- One side of a drone's camera cage: the camera is clamped and tilted against it.
- Datum: craft centre, x forward, z = 0 on the main plate's top.
- Camera: 20.2 mm high, with two M2 holes a side, 16 mm apart. The lower is the tilt axis, at (71, −5.5). Range: level to 35 degrees up.
- A damped plate, 2 mm thick as bought plus or minus 0.1, lies at z = 8 to 10. Its tabs, 4 mm wide, enter this part at x = 54 and 75, and must hold without play.
- Spacers, 4 mm across and tapped M2.5, meet it at (51, 14.7) and (65.5, 17.6).
- It hangs through an opening in the main plate (z = −3 to 0) that starts at x = 50, and floats by 1 mm.
- Load: a 16 g camera at 5 g, 0.8 N, plus crashes.
- Left and right must be one piece; 4,000 a year.

A flat plate does this job and is the same from both faces, so one routed piece serves both sides. The load in flight is only 0.8 N, so 2 mm phenolic laminate is enough for that; a hard crash may still break it.

The tab slots are 3.95 mm long for 4 mm tabs, which takes out fore-and-aft play. They are 2.1 mm high, so that the thickest sheet enters without splitting the cheek. Round reliefs of 1.2 mm clear their corners.

A 2.2 mm hole at the tilt axis takes the screw that is pivot and clamp. An arc slot 16 mm from it follows the camera's upper hole between 10 and 30 degrees, but the damped plate leaves no room to drive a second screw there. It is kept shorter than the full range. A short slot between them takes cameras with one hole a side, if they are screwed in before the dampers are fitted.

The profile reaches down to z = −11.5, which leaves about 5 mm of sheet below the pivot hole. At the main plate's level its rear edge is at least 2 mm clear of the opening.

CAD program (build123d, mm):

```python
"""Cheek, drawn flat: x is the brief's x, y is the brief's z, and z runs through the sheet."""

from build123d import *

PLATE_T = 2
SCREW_HOLE = 2.7
M2_HOLE = 2.2
DAMPER_GAP = 6
UPPER_Z = PLATE_T + DAMPER_GAP                                          # above the main plate's top
CROSS_POSTS = [(51, 14.7), (65.5, 17.6)]
CHEEK = [(47.6, 18.1, 3.3), (57, 18.8, 12), (65.3, 21.5, 5), (69.5, 20.2, 6), (77.8, 19.6, 2), (82.3, 7, 1.5), (79.6, 5, 1.2),
         (78.4, -11.5, 2.5), (66, -11.5, 4), (53, -3, 4), (52, 4, 2), (47.6, 6.5, 2)]
TAB_X = (54, 75)
TAB_W = 4
TAB_GRIP, SLOT_RELIEF = 0.05, 1.2                                       # the cheeks are pressed on: their slots are this much under a tab's routed width
SHEET_SCATTER = 0.1                                                     # of the sheet's thickness as sold; the slots take the thickest
PIVOT, CAMERA_HOLES = (71, -5.5), 16                                    # the camera has two M2 a side, 16 apart
UPPER_SLOT = (10, 30)
SPARE_SLOT_AT, SPARE_SLOT_L = (70.5, 2.3), 3.6                          # for cameras with one screw a side


def rounded(corners, plane=Plane.XY):
    """A sketch of straight edges with a radius at each corner."""
    with BuildSketch(plane) as sketch:
        with BuildLine():
            Polyline([(x, y) for x, y, _ in corners], close=True)
        make_face()
        for x, y, r in corners:
            if r:
                fillet(sketch.vertices().sort_by_distance((x, y, 0))[0], r)
    return sketch.sketch


TAB_SLOT = (TAB_W - TAB_GRIP, PLATE_T + SHEET_SCATTER)
TAB_SLOTS = [(x, UPPER_Z + PLATE_T / 2) for x in TAB_X]

with BuildPart() as cheek:
    extrude(rounded(CHEEK), PLATE_T, dir=(0, 0, 1))
    with BuildSketch():
        with Locations(TAB_SLOTS):
            Rectangle(*TAB_SLOT)
            with GridLocations(*TAB_SLOT, 2, 2):
                Circle(SLOT_RELIEF / 2)
        with BuildLine(mode=Mode.PRIVATE) as swing:
            CenterArc(PIVOT, CAMERA_HOLES, 90 + UPPER_SLOT[0], UPPER_SLOT[1] - UPPER_SLOT[0])
        SlotArc(swing.wires()[0], M2_HOLE)
        with Locations(SPARE_SLOT_AT):
            SlotOverall(SPARE_SLOT_L, M2_HOLE, rotation=UPPER_SLOT[1])
    extrude(amount=PLATE_T, mode=Mode.SUBTRACT)
    with Locations(CROSS_POSTS):
        Hole(SCREW_HOLE / 2)
    with Locations(PIVOT):
        Hole(M2_HOLE / 2)

result = cheek.part
```
